This part holds the end of an open toothed belt on a sliding member of a take-out robot. The belt is HTD 8M, 30 mm wide, with teeth 3.4 mm high; each tooth may carry 220 N, and the pull reaches 2.0 kN. The part lies on a flat face, and the belt's toothed side runs parallel to that face, 18 mm above it. A steel strap, 80 by 47 mm, presses on the belt's back; it has six 4.5 mm holes, at 0 and ±28 mm along the belt and ±19 mm off its centre line. Beyond the belt's end a fixed plate has a 9 mm hole on the centre line, 8 mm above the face, through which the part is drawn up to 12 mm to tension the belt. The shop makes 900 a year.

At 220 N a tooth, 2.0 kN needs more than nine teeth, so I give the belt ten grooves at 8 mm pitch. That makes the block 80 mm long, the same as the strap. It is 46 mm wide and 18 mm thick, which brings the toothed side to its level.

Sawn flat bar in 6061-T6 needs only grooving, drilling and tapping. The grooves are 6 mm wide, 3.5 mm deep and 33 mm long, so the 30 mm belt lies inside closed ends. Grooves 5 mm wide would be too narrow: an HTD 8M tooth is about 5.15 mm wide, and at the belt's edges the round ends would leave it only 4.6 mm. The 6 mm grooves give it 5.2 mm there and leave 2 mm of metal between them. Six M4 threads run right through outside the belt for the strap.

The plate's hole takes an M8 draw screw. At 2.0 kN its stress area of 36.6 mm² sees 55 N/mm². Its thread in the end is 28 mm deep: 16 mm, twice the screw's diameter, to hold in aluminium, and 12 mm for the screw to run in as the belt is tensioned. The axis lies 10 mm below the toothed side, which leaves 2.5 mm between thread and groove floors. Anodising protects the surface.

The part in build123d (millimetres):

```python
"""Belt anchor. z = 0 is the belt's toothed side, and the part lies on its face at z = -18; x runs along the belt toward the fixed plate."""

import math
from build123d import *

X = Vector(1, 0, 0)
Z = Vector(0, 0, 1)
CUT = Mode.SUBTRACT
BOTH = (-1, 1)
PITCH = {3: 0.5, 4: 0.7, 5: 0.8, 6: 1.0, 8: 1.25, 10: 1.5}
BELT_PITCH = 8
BELT_TOOTH = 3.4
ANCHOR = (80, 46, 18)
ANCHOR_TEETH = [BELT_PITCH * (k - 4.5) for k in range(10)]
DRAW_DEPTH = 10
ANCHOR_HOLES = [(x, s * 19) for x in (-28, 0, 28) for s in BOTH]


def at(point, way=Z, side=None):
    """A place with its z along way and its x along side."""
    return Location(Plane(point, x_dir=side, z_dir=way))


def plan(z):
    """Sketch in x, y."""
    return Plane.XY.offset(z)


def size(span):
    return span[1] - span[0]


def mid(span):
    return sum(span) / 2


def about(centre, width):
    return centre - width / 2, centre + width / 2


def outline(corners):
    """A face through corners (u, v) or (u, v, radius)."""
    points, ends = [Vector(*c[:2]) for c in corners], []
    for k, (corner, p) in enumerate(zip(corners, points)):
        a, b = (points[k - 1] - p).normalized(), (points[(k + 1) % len(points)] - p).normalized()
        r, half = sum(corner[2:]), math.acos(a.dot(b)) / 2
        ends.append([p + a * r / math.tan(half), p + (a + b).normalized() * (r / math.sin(half) - r), p + b * r / math.tan(half)] if r else [p])
    edges = []
    for before, end in zip(ends[-1:] + ends, ends):
        edges += [Edge.make_line(before[-1], end[0])] if (before[-1] - end[0]).length > 1e-6 else []
        edges += [Edge.make_three_point_arc(*end)] if len(end) > 1 else []
    face = Face(Wire(edges))
    return face if face.normal_at().Z > 0 else -face


def slit(a, b, width):
    """A round-ended slot from a to b."""
    a, b = Vector(*a), Vector(*b)
    along = (b - a).normalized() * width / 2
    across = Z.cross(along)
    return outline([(p.X, p.Y, width / 2) for p in (a - along - across, b + along - across, b + along + across, a - along + across)])


def prism(plane, faces, length, mode=Mode.ADD, taper=0):
    """Extrudes one face or several from a plane."""
    extrude([plane * f for f in (faces if isinstance(faces, list) else [faces])], length, dir=plane.z_dir, taper=taper, mode=mode)


def block(x, y, z, mode=Mode.ADD):
    with Locations((mid(x), mid(y), mid(z))):
        Box(abs(size(x)), abs(size(y)), abs(size(z)), mode=mode)


def rods(points, way, d, length, mode=Mode.ADD):
    """Round bosses or holes that start at points and run along way."""
    with Locations(*[at(p, way) for p in points]):
        Cylinder(d / 2, length, align=(Align.CENTER, Align.CENTER, Align.MIN), mode=mode)


def threads(points, way, d, depth, through=False):
    """Tapped holes along way; a blind one has its core drilled three pitches deeper."""
    rods(points, way, d, depth, CUT)
    if not through:
        rods(points, way, d - PITCH[d] if d != 8 else 6.8, depth + 3 * PITCH[d], CUT)


def belt_grooves(teeth, v=0):
    """For the belt's teeth."""
    return [slit((u, v - 13.5), (u, v + 13.5), 6) for u in teeth]


long, wide, thick = ANCHOR
with BuildPart() as anchor:
    block(about(0, long), about(0, wide), (-thick, 0))
    prism(plan(-BELT_TOOTH - 0.1), belt_grooves(ANCHOR_TEETH), BELT_TOOTH + 1, CUT)
    threads([(*p, 0) for p in ANCHOR_HOLES], -Z, 4, thick, through=True)
    threads([(long / 2, 0, -DRAW_DEPTH)], -X, 8, 28)

result = anchor.part
```
